Most of our freezers leave without a chart recorder, and the hole for it has to be closed. The plate should look like part of the front, and a technician should have it off within a minute.

The hole is 203 mm wide and 217 mm high with corners of radius 5.5, in a painted 1 mm steel cover. Measure heights from its lower edge. A frame of 1 mm steel lies directly behind the cover. Its own opening is 176 mm wide, central, and reaches from -0.5 to 197.5 mm; above that the frame is solid to beyond the hole's top. There is 50 mm free behind the lower edge. The plate must sit flush with the cover. It carries no load but an occasional knock, and is wiped with wet cloths. We need 3,000 a year.

To sit flush, the plate is of the same 1 mm steel as the cover and lies on the frame behind it. It is 200 × 213 mm, which leaves a gap of 1.5 mm at the sides and top, and it is powder coated to match.

One screw keeps removal short. It goes through a 4.8 mm hole 208.5 mm up, where the frame is solid. It is a 4.2 mm tapping screw, so the frame needs a 3.2 mm pilot hole at that place.

With a single screw the plate could turn, so a tongue 170 mm wide is folded back at the bottom. It reaches 10 mm in through the frame's opening and stands 0.5 mm above the hole's lower edge, which stops the plate from turning or dropping far. The tongue is straight and doesn't hook, so it is the screw's clamping that keeps the lower edge in.

The outline is laser cut and the tongue needs one fold; no special tool is called for.

CAD program (FreeCAD, mm):

```python
"""Recorder blank, drawn where it sits on the freezer: z is up from the floor, and y runs rearward.

The hole's lower edge is at z = 46.5, its middle at x = -142, and the cover's front face at y = -58.
"""

import math

import FreeCAD as App
import Part
from FreeCAD import Vector

FRONT = Vector(0, -1, 0)
SHEET = 1
CLEAR = 4.8
NOSE = 58
BAY = (-142, 155)
BAY_W = 200
BAY_H = 214

BAY_SCREW = Vector(BAY[0], -NOSE, 255)


def fold(x, top, bottom, depth):
    """The section of the bent sheet at x: down the front, then back by depth. Its inside radius is the sheet's thickness."""
    inner, outer = SHEET, 2 * SHEET
    y, z = outer - NOSE, bottom + outer  # centre of the bend
    end = depth - NOSE
    c = math.sqrt(0.5)

    def p(y, z):
        return Vector(x, y, z)

    edges = [
        Part.LineSegment(p(-NOSE, top), p(-NOSE, z)),
        Part.Arc(p(-NOSE, z), p(y - outer * c, z - outer * c), p(y, bottom)),
        Part.LineSegment(p(y, bottom), p(end, bottom)),
        Part.LineSegment(p(end, bottom), p(end, bottom + SHEET)),
        Part.LineSegment(p(end, bottom + SHEET), p(y, bottom + SHEET)),
        Part.Arc(p(y, bottom + SHEET), p(y - inner * c, z - inner * c), p(SHEET - NOSE, z)),
        Part.LineSegment(p(SHEET - NOSE, z), p(SHEET - NOSE, top)),
        Part.LineSegment(p(SHEET - NOSE, top), p(-NOSE, top)),
    ]
    return Part.Face(Part.Wire([e.toShape() for e in edges]))


low = BAY[1] - BAY_H / 2
blank = Part.makeBox(BAY_W, SHEET, BAY_H - 1, Vector(BAY[0] - BAY_W / 2, -NOSE, low + 1))
corners = [e for e in blank.Edges if abs(e.Length - SHEET) < 1e-6]
blank = blank.makeFillet(4, corners)

tongue = fold(BAY[0] - 170 / 2, low + 10, low - 1, 10).extrude(Vector(170, 0, 0))
blank = blank.fuse(tongue).removeSplitter()

blank = blank.cut(Part.makeCylinder(CLEAR / 2, 6, BAY_SCREW, FRONT * -1))

result = blank
Part.show(result)
```
